Design the piece that joins a quadcopter's frame to the measuring hub of a force meter. Origin: hub axis, at the hub's top face.

- The hub is 31.9 mm across and stands 3 mm above a fixed ring of 70 mm diameter. Nothing may touch that ring.
- The hub has four M4 threads, 9 mm deep, on a 24 mm circle at 0, 90, 180 and 270°. A slot for a 3 mm dowel lies at 45° on that circle.
- Four M5 bolts rise to the frame at (±38.5, ±12). Their heads are 8 mm across flats, and they must stay put when the nuts above are undone.
- Frame screws with 4.5 mm heads sit above, at (±44.9, ±29.3) and (±29.3, ±44.9). A key must reach them from below.
- Loads: 30 N lift, or a 2.4 N m tilting moment.

Make 500 a year.

Measured load must enter the hub alone. A 32 mm recess, 1.5 mm deep, centres the plate on the hub and still leaves 1.5 mm of air over the fixed ring.

The plate is milled from 6061-T6, 92 x 66 x 5 mm. Register, dowel hole, screw holes and threads are cut in one set-up, so the frame sits square to the meter's axes.

The M5 bolts screw into threads through the full 5 mm and stay there when the frame comes off. Their heads clear the ring's side by 0.7 mm, even with a corner towards it.

The corners have a 16 mm radius. Square ones would cover the frame screws at (±44.9, ±29.3); the radius clears their heads by 1 mm.

The moment is hardest across the narrow bolt spacing: 2.4 N m over 24 mm is 100 N, or 50 N a bolt. Acting 26.5 mm from the hub screws on half the plate's width, taken as only 3.5 mm thick, that gives about 20 MPa.

The part in build123d (millimetres):

```python
"""Adapter plate. z = 0 is its underside, 1.5 mm below the hub's top face."""

import math
from build123d import *

EDGE_BREAK = 0.4
METER_HUB_D = 32
METER_HUB_PCD = 24
DOWEL_ANGLE = 45
DOWEL_D = 3
ADAPTER_L, ADAPTER_W, ADAPTER_T = 92, 66, 5
ADAPTER_CORNER = 16  # lets a key and the frame screws past
ADAPTER_RECESS = 1.5
UPRIGHT_X = 38.5
UPRIGHT_Y = 12
CLEAR = {2.5: 2.9, 3: 3.4, 4: 4.5, 5: 5.5, 8: 9}  # ISO 273, medium
UPRIGHTS = [(x, y) for x in (-UPRIGHT_X, UPRIGHT_X) for y in (-UPRIGHT_Y, UPRIGHT_Y)]
UP = (Align.CENTER, Align.CENTER, Align.MIN)


def polar(radius, angle):
    return (radius * math.cos(math.radians(angle)), radius * math.sin(math.radians(angle)))


METER_HUB_HOLES = [polar(METER_HUB_PCD / 2, a) for a in range(0, 360, 90)]
HUB_DOWEL = polar(METER_HUB_PCD / 2, DOWEL_ANGLE)

with BuildPart() as adapter:
    with BuildSketch():
        RectangleRounded(ADAPTER_L, ADAPTER_W, ADAPTER_CORNER)
    extrude(amount=ADAPTER_T)
    chamfer(adapter.edges().filter_by(Plane.XY), EDGE_BREAK)
    Cylinder(METER_HUB_D / 2, ADAPTER_RECESS, align=UP, mode=Mode.SUBTRACT)
    Cone(METER_HUB_D / 2 + EDGE_BREAK, METER_HUB_D / 2, EDGE_BREAK, align=UP, mode=Mode.SUBTRACT)
    for places, d in ((UPRIGHTS, 5), (METER_HUB_HOLES, CLEAR[4]), ([HUB_DOWEL], DOWEL_D)):
        with Locations(*places):
            Hole(d / 2)
    with Locations(*UPRIGHTS):
        Cone(2.5 + EDGE_BREAK, 2.5, EDGE_BREAK, align=UP, mode=Mode.SUBTRACT)

result = adapter.part
```
